Design the first reduction gear of a toy car's drive. It takes the motor's 24,000 rpm and passes about 1,600 rpm to the next gear. Distances run along its pin from the case's inner wall.

- Turns on a fixed 1.0 mm steel pin.
- Driven by a nylon pinion: 8 teeth, module 0.3, 20 degrees, shift +0.3, centre 6.15 mm away, from 0.2 to 2.6.
- Drives a nylon wheel: 36 teeth, shift -0.3, centre 6.9 mm away, from 2.4 to 4.2. That wheel's 2.9 mm nave fills 0.2 to 2.4.
- Another gear turns on the same pin at its own speed, from 4.6 onward.
- Peak torque 0.54 mN m.
- Two in each toy, so 200,000 a year.

The centre distances settle the teeth: 6.15 / 0.15 - 8 = 33 and 6.9 / 0.15 - 36 = 10, which gives 4.125 and 3.6 to 1. Shifts of -0.3 and +0.3 balance those of the mates. The positive one also thickens the roots of the 10-tooth pinion and leaves 0.65 mm of wall over the bore.

Both mates are nylon, so this gear is acetal, and no mesh runs like on like. Wheel and pinion are moulded in one, with the teeth sunk into the cavity. The tooth load is 0.54 / 1.5 = 0.36 N, only a few MPa.

The wheel is 1.8 mm wide and clears the neighbour's nave by 0.29 mm. Overall length is 4.2 mm, with 0.2 mm free at each end. A gate stub would rub on the wall in that gap, so the gate sits in a dimple 0.5 mm deep. The bore is 1.12 mm.

The part in FreeCAD (millimetres):

```python
"""First gear. z runs outward along the pin from the wheel's end face, which lies 0.2 mm from the case's inner wall."""

import math
import FreeCAD as App
import Part
from FreeCAD import Vector

DRAFT = 0.7  # degrees, of the gate's dimple; teeth and bore have none
PIN_PLAY = 0.12
GEAR_PIN_D = 1
MODULE, BACKLASH = 0.3, 0.06
FIRST_WHEEL = (33, -0.3)
FIRST_PINION = (10, 0.3)
FIRST_X = 11.6
THIRD_X = 16.1
FACE = 1.8
GATE_R, DIMPLE_D, DIMPLE_DEPTH = 2.6, 1.9, 0.5  # where a web is gated, and the dimple for the gate's stub


def polar(r, angle):
    return Vector(r * math.cos(math.radians(angle)), r * math.sin(math.radians(angle)), 0)


SLOPE = math.tan(math.radians(DRAFT))


def boss(x, y, d, tip, root):
    """A drafted boss or cored hole; its diameter holds at the tip."""
    height = abs(tip - root)
    return Part.makeCone(d / 2, d / 2 + height * SLOPE, height, Vector(x, y, tip), Vector(0, 0, root - tip))


def hole(x, y, d, z0, z1):
    return Part.makeCylinder(d / 2, z1 - z0, Vector(x, y, z0))


def lead_in(x, y, d, mouth, way, size=0.3):
    return Part.makeCone(d / 2 + size, d / 2, size, Vector(x, y, mouth), Vector(0, 0, way))


def gate_dimple(face):
    """Sinks the stub of a pin gate under a face that runs close to another piece."""
    return boss(GATE_R, 0, DIMPLE_D, face + DIMPLE_DEPTH, face)


def teeth(count, shift):
    """A 20 degree involute spur gear, with a tooth on +x."""
    pitch, pressure = MODULE * count / 2, math.radians(20)
    base, tip, root = pitch * math.cos(pressure), pitch + MODULE * (1 + shift), pitch - MODULE * (1.25 - shift)
    involute = lambda a: math.tan(a) - a
    thick = MODULE * (math.pi / 2 + 2 * shift * math.tan(pressure)) - BACKLASH / 2
    half = lambda r: math.degrees(thick / (2 * pitch) + involute(pressure) - involute(math.acos(base / max(r, base))))
    flank, edges = (root, (max(root, base) + tip) / 2, tip), []
    flank = (root, pitch, tip) if root < base else flank
    for k in range(count):
        at = 360 * k / count
        rise, fall = [polar(r, at - half(r)) for r in flank], [polar(r, at + half(r)) for r in flank[::-1]]
        edges += [Part.Arc(*rise).toShape(), Part.LineSegment(rise[-1], fall[0]).toShape(), Part.Arc(*fall).toShape(),
                  Part.LineSegment(fall[-1], polar(root, at + 360 / count - half(root))).toShape()]
    return Part.Face(Part.Wire(edges))


length = THIRD_X - 0.3 - FIRST_X
wheel = teeth(*FIRST_WHEEL).extrude(Vector(0, 0, FACE))
pinion = teeth(*FIRST_PINION).extrude(Vector(0, 0, length - FACE))
pinion.translate(Vector(0, 0, FACE))
gear = wheel.fuse(pinion).removeSplitter()
gear = gear.cut(gate_dimple(0))
gear = gear.cut(hole(0, 0, GEAR_PIN_D + PIN_PLAY, 0, length))
gear = gear.cut(lead_in(0, 0, GEAR_PIN_D + PIN_PLAY, 0, 1))

result = gear.removeSplitter()
Part.show(result)
```
